At the rear end of each stator tooth in a servo motor, something must keep the coil off the steel and bring its two ends to a circuit board. Heights start at the stack's end face; radii run along the tooth's centre line. The tooth is 5.6 mm wide from radius 21 to 35, and the yoke has two 1.6 mm holes at radius 37, 2.6 mm to each side. The coil, 56 turns of 0.88 mm wire, is wound under tension between radii 21.3 and 34.7 and builds up 2 mm at the inner end and 5.6 mm at the outer. The board's underside is at 12.5; it is 1.6 mm thick, with a 2.1 mm hole at radius 36.6 and a 1.6 mm hole 4 mm to each side for 1.2 × 9 mm pins with a knurled foot. Neighbouring teeth stand at 30°, the rotor is 37.5 mm across and the housing bore 80 mm. It sees soldering and up to 180 °C; 120,000 a year.

Soldering heat and 180 °C rule out ordinary nylon, so I mould the part in PPS with 40 % glass.

It is a saddle between two cheeks. The saddle is as wide as the tooth and 3.5 mm high, with 0.8 mm edge radii for the wire, and is cored from below to a 1.3 mm wall. The coil rises to 5.5 mm at the inner end and 9.1 mm at the outer, so the cheeks are 6.3 and 10 mm high. Their widths of 10.3 and 17.8 mm stay inside the tooth's 30° share.

Behind the outer cheek a block holds the two pins, pressed 3.7 mm deep. Between them a post carries the board at 12.5 mm. Its peg reaches 16.3 mm and the pins 15.3 mm, so the peg finds its hole first and guides the pins in.

Two 1.5 mm pegs underneath locate the part in the yoke. The mould's gate is on the tip of one, where its mark lies free in the hole.

CAD program (build123d, mm):

```python
"""Terminal insulator."""

from functools import cache
from build123d import *

CORE_DRAFT = 3
TOOTH_W = 5.6
TIP_BACK = 21
YOKE_IN = 35
SADDLE, SADDLE_WALL, INSULATOR_DRAFT = 3.5, 1.3, 0.6
INNER_CHEEK, OUTER_CHEEK, INSULATOR_FOOT = (1.1, 10.3, 6.3), (1.2, 17.8, 10), (3.3, 11.6, 1.3)  # radial, across, high
DOWEL_AT = (37, 2.6)
DOWEL_D = 1.5
DOWEL_L = 2.5
PIN_AT = (36.6, 4)
PIN_D = 1.2
PIN_FIT = 0.01
PIN_SUNK = 3.7
POST_D, POST_H, PEG_D, PEG_L = 2.8, 12.5, 1.8, 3.8  # the board lies on the posts; their pegs enter it before the pins do
COIL_R = 1
BOARD_T = 1.6
BASE = (Align.CENTER, Align.CENTER, Align.MIN)
HANG = (Align.CENTER, Align.CENTER, Align.MAX)


def both_sides(x, y, *z):
    return [(x, side * y, *z) for side in (-1, 1)]


def section(*points):
    """A half section for a revolve about Z: corners (r, z), or (r, z, fillet radius)."""
    with BuildSketch(Plane.XZ) as half:
        Polygon(*[p[:2] for p in points], align=None)
        for r, z, *radius in points:
            if radius:
                fillet(half.vertices().sort_by_distance((r, z, 0))[0], radius[0])
    return half.sketch


def saddle_core():
    with BuildPart() as core:
        with BuildSketch():
            with Locations(((TIP_BACK + YOKE_IN) / 2, 0)):
                RectangleRounded(YOKE_IN - TIP_BACK - SADDLE_WALL, TOOTH_W - 2 * SADDLE_WALL, 0.8)
        extrude(amount=SADDLE - SADDLE_WALL, taper=CORE_DRAFT)
        fillet(core.edges().group_by(Axis.Z)[-1], 0.4)
    return core.part


@cache
def insulator_body(terminals):
    """The end of a tooth: a saddle between two cheeks. With terminals, the foot rises to a block with a post and peg for the board."""
    foot = (*INSULATOR_FOOT[:2], OUTER_CHEEK[2]) if terminals else INSULATOR_FOOT
    with BuildPart() as body:
        with BuildSketch(Plane.YZ.offset(TIP_BACK - INNER_CHEEK[0] / 2)) as saddle:
            Trapezoid(TOOTH_W, SADDLE, 90 - INSULATOR_DRAFT, align=(Align.CENTER, Align.MIN))
            fillet(saddle.vertices().group_by(Axis.Y)[-1], COIL_R - 0.2)
        extrude(amount=YOKE_IN - TIP_BACK + INNER_CHEEK[0])
        for start, (thick, wide, high) in ((TIP_BACK - INNER_CHEEK[0], INNER_CHEEK), (YOKE_IN, OUTER_CHEEK), (YOKE_IN, foot)):
            with BuildSketch():
                with Locations((start, 0)):
                    RectangleRounded(thick, wide, 0.4, align=(Align.MIN, Align.CENTER))
            extrude(amount=high, taper=INSULATOR_DRAFT)
        if terminals:
            with Locations((PIN_AT[0], 0, OUTER_CHEEK[2])):
                Cone(POST_D / 2, POST_D / 2 - 0.05, POST_H - OUTER_CHEEK[2], align=BASE)
            with Locations((PIN_AT[0], 0, POST_H)):
                add(revolve(section((0, 0), (PEG_D / 2, 0), (PEG_D / 2 - 0.05, BOARD_T), (PEG_D / 4, PEG_L), (0, PEG_L)), Axis.Z, mode=Mode.PRIVATE))
    return body.part


terminals = True

with BuildPart() as insulator:
    add(insulator_body(terminals))
    add(saddle_core(), mode=Mode.SUBTRACT)
    with Locations(*both_sides(*DOWEL_AT)):
        Cylinder(DOWEL_D / 2, DOWEL_L, align=HANG)
    chamfer(insulator.edges().group_by(Axis.Z)[0], 0.3)
    if terminals:
        with Locations(*both_sides(*PIN_AT, OUTER_CHEEK[2])):
            Cylinder((PIN_D - PIN_FIT) / 2, PIN_SUNK, align=HANG, mode=Mode.SUBTRACT)

result = insulator.part
```
